- Joins a curved steel bar, which carries a desk globe, to the column below it.
- Datum: the column's top face. The bar, 12 mm wide and 6 mm thick, passes 1.5 mm above it. Its upper face must stay unbroken.
- The column has a socket 8 mm across and 6 mm deep, then a 3 mm floor with a 5.5 mm hole. Under the floor sits an M5 nut tapped 10 mm deep, tightened to 3 kN.
- Worst load: 50 N sideways, 95.5 mm above the datum and 91 mm off the axis, so it bends and twists at once. No permanent set.
- The joint to the bar is permanent, and the visible part is brass coloured like the bar.
- Indoors; 2,000 a year.

Bending and twist meet in the short gap under the bar. A 7 mm neck sees 50 × 95.5 / 33.7 = 142 MPa of bending and 50 × 91 / 67.3 = 68 MPa of shear, 184 MPa combined. S355 takes that with a factor of 1.9, and it can be silver brazed. The neck enters the bar by 5 mm and leaves 1 mm of it whole. A 0.5 mm blend eases the corner at its foot.

In the socket, a straight knurl 8.08 mm across and 5 mm long bites against swivelling. Below it a 7.9 mm pilot, 1 mm long, leads the press fit and ends in the shoulder that the nut pulls onto the floor. The M5 tail is 10 mm long, so 7 mm of it is in the nut.

The stud is turned from bar, then plated together with the bar after brazing, with knurl and thread masked.

CAD program (OpenSCAD, mm):

```openscad
// Stud. The neck: brazed into the arc, clamped on its shoulder by the tie nut, and kept from turning by a straight knurl.

$fn = 96;

stud_hole_depth = 5;
neck_d = 7;
neck_h = 1.5;
neck_blend = 0.5;
socket_d = 8;
socket_depth = 6;
knurl_d = socket_d + 0.08;
knurl_l = 5;
pilot_d = socket_d - 0.1;
screw_d = 5;
tail_l = 10;
tail_chamfer = 0.6;
neck_l = neck_h + stud_hole_depth;
tail_z = -socket_depth - tail_l;

module stud() {
    rotate_extrude()
        polygon(concat(
            [
                [0, tail_z],
                [screw_d / 2 - tail_chamfer, tail_z],
                [screw_d / 2, tail_z + tail_chamfer],
                [screw_d / 2, -socket_depth],
                [pilot_d / 2, -socket_depth],
                [pilot_d / 2, -knurl_l],
                [knurl_d / 2, -knurl_l],
                [knurl_d / 2, 0]
            ],
            [
                for (a = [270 : -7.5 : 180])
                    [neck_d / 2 + neck_blend + neck_blend * cos(a), neck_blend + neck_blend * sin(a)]
            ],
            [
                [neck_d / 2, neck_l],
                [0, neck_l]
            ]
        ));
}

stud();
```
